- A palletizer's lift runs on two profile rails up a welded column. This part bears the middle reach of one rail.
- Datum: the rail's middle, lengthwise and across.
- Rail: 28 mm wide, held by M8 screws every 80 mm, at ±40 to ±440 mm here. Its underside must lie 5.9 mm off the column's face, in one plane with the seats above and below.
- Those seats begin 481 mm either way.
- Column: tube with a 7.9 mm wall, tapped in line with the screws. After welding and straightening, its face may still be 1 mm out.
- On one rail, 6 mm dowels touch the rail's flank, 14 mm from its middle. One part must serve both rails.
- Load: guide blocks push or pull with 1.7 kN each.
- The mill travels about 1 m.
- Needed: 120 a year.

A true plane on a column that is 1 mm out can only be cut after welding. The seat therefore starts as 9.5 mm S235 flat bar, welded on. Once the column is stress-relieved and straightened, it is milled and then ground with its neighbours to 5.9 mm. The 3.6 mm of stock covers the column's error.

It is 958 mm long, within one reach of the mill, and leaves a 2 mm gap to each neighbour. Twelve M8 threads at 80 mm pitch go right through it. With the column's wall behind, each screw has 13.8 mm of thread.

The bar is 28.6 mm wide, slightly more than the rail, and sits 0.5 mm off its middle, away from the dowels. Its edge on their side is then 13.8 mm from the rail's middle, so the dowels touch the rail and not the seat.

The model, in FreeCAD:

```python
"""Middle rail seat."""

import FreeCAD as App
import Part
from FreeCAD import Vector

SEAT_W, SEAT_T, SEAT_ASIDE = 28.575, 5.9, 0.5
MIDDLE_SEAT_HOLES = 12
SEAT_GAP = 2
RAIL_PITCH = 80


def seat_threads(count):
    return [Part.makeCylinder(8 / 2, SEAT_T, Vector(RAIL_PITCH * (k - (count - 1) / 2), 0, 0)) for k in range(count)]


count = MIDDLE_SEAT_HOLES
length = count * RAIL_PITCH - SEAT_GAP

seat = Part.makeBox(length, SEAT_W, SEAT_T, Vector(-length / 2, -SEAT_ASIDE - SEAT_W / 2, 0))
seat = seat.cut(seat_threads(count))

result = seat
Part.show(result)
```
